- Fixed gear on a robot's horizontal bar, from which an encoder on the swinging arms reads their angle. It also keeps one hand bearing from sliding inward.
- Bar: 5 mm, ground, hardened, not turning.
- Datum: the inner face of that bearing. Only its inner ring, about 7 mm over its edge, may be touched.
- Encoder pinion: 18 teeth, module 0.5, 20 degrees, axis 20.5 mm from the bar's. Its teeth lie 3.25 to 6.25 mm from the datum.
- Past the teeth, the encoder and its bracket swing round the bar at 14.5 mm from its axis.
- Must be adjustable along the bar and come off again.
- Load: the encoder's friction, and light pushes along the bar. Dry room.
- One a year.

The pinion fixes the teeth: 20.5 mm at module 0.5 makes 82 teeth in all, so this gear has 64 and the encoder turns 3.56 times per turn of the arms. The load is tiny, so I choose free-cutting brass, turned and hobbed.

The rim is 2.5 mm wide and lies inside the pinion's 3 mm with at least 0.2 mm to spare at each side, so a small error along the bar costs no contact. Toward the bearing a 6.5 mm nose, 3.55 mm long, sets that position and touches the inner ring alone. On the other side a hub of 10 mm, 5 mm long, takes an M2.5 set screw. It stays well inside the encoder's path, and the screw lets the gear be set along the bar. Nose, rim and bore are turned in one chucking, so that the teeth run true.

CAD program (CadQuery, mm):

```python
"""Bar gear. z = 0 is the rim's face on the hub's side; +z points to the bearing (the 618/5), whose inner face, the datum, lies at z = 6.05.
BAR_GEAR_X and FORK_OUT are measured along the bar from the robot's middle plane."""

import math
import cadquery as cq

BAR_D = 5
SET_SCREW = 2.5
EDGE = 0.3  # lead-in chamfer
HAND_BEARING = (5, 11, 4, 12.6, 0.8)  # MF115ZZ: bore, outside, width, flange and its thickness
CLAW_BEARING, SHIM_T = (5, 11, 3), 0.5  # 618/5, and the shim between the two inner rings
FORK_OUT = 23
FORK_PLAY = 0.25
COLLAR_D = 10
COLLAR_NOSE = 6.5
FINE_MODULE = 0.5
BAR_TEETH = 64
BAR_GEAR_X, BAR_GEAR_T, BAR_GEAR_HUB = 10.5, 2.5, 5
BACKLASH = 0.03


def drum(d, z0, z1):
    """A round step on the z axis."""
    return cq.Workplane("XY", origin=(0, 0, z0)).circle(d / 2).extrude(z1 - z0)


def teeth(module, count, shift=0.0):
    """A 20 degree involute spur gear's outline, with a tooth on +x."""
    pressure = math.radians(20)
    pitch = module * count / 2
    base, tip, root = pitch * math.cos(pressure), pitch + module * (1 + shift), pitch - module * (1.25 - shift)
    involute = lambda a: math.tan(a) - a
    half = lambda r: (math.pi / 2 + 2 * shift * math.tan(pressure) - BACKLASH / module) / count + involute(pressure) - involute(math.acos(min(base / r, 1)))
    point = lambda r, a: (r * math.cos(a), r * math.sin(a))
    radii = [root + (tip - root) * k / 5 for k in range(6)]
    step = 2 * math.pi / count
    outline = cq.Workplane("XY").moveTo(*point(root, -half(root)))
    for k in range(count):
        a = k * step
        outline = (
            outline.spline([point(r, a - half(r)) for r in radii[1:]], includeCurrent=True)
            .threePointArc(point(tip, a), point(tip, a + half(tip)))
            .spline([point(r, a + half(r)) for r in radii[-2::-1]], includeCurrent=True)
            .threePointArc(point(root, a + step / 2), point(root, a + step - half(root)))
        )
    return outline.close()


HAND_BEARING_OUT = FORK_OUT + FORK_PLAY + HAND_BEARING[4]
CLAW_BEARING_OUT = HAND_BEARING_OUT - HAND_BEARING[2] - SHIM_T
CLAW_BEARING_IN = CLAW_BEARING_OUT - CLAW_BEARING[2]

set_screw = cq.Workplane("YZ", origin=(0, 0, -BAR_GEAR_HUB / 2)).circle(SET_SCREW / 2).extrude(COLLAR_D)

gear = (
    teeth(FINE_MODULE, BAR_TEETH)
    .extrude(BAR_GEAR_T)
    .union(drum(COLLAR_D, -BAR_GEAR_HUB, 0))
    .union(drum(COLLAR_NOSE, BAR_GEAR_T, CLAW_BEARING_IN - BAR_GEAR_X))
    .cut(drum(BAR_D, -BAR_GEAR_HUB, CLAW_BEARING_IN - BAR_GEAR_X))
    .faces("<Z")
    .edges()
    .chamfer(EDGE)
    .cut(set_screw)
)

result = gear
```
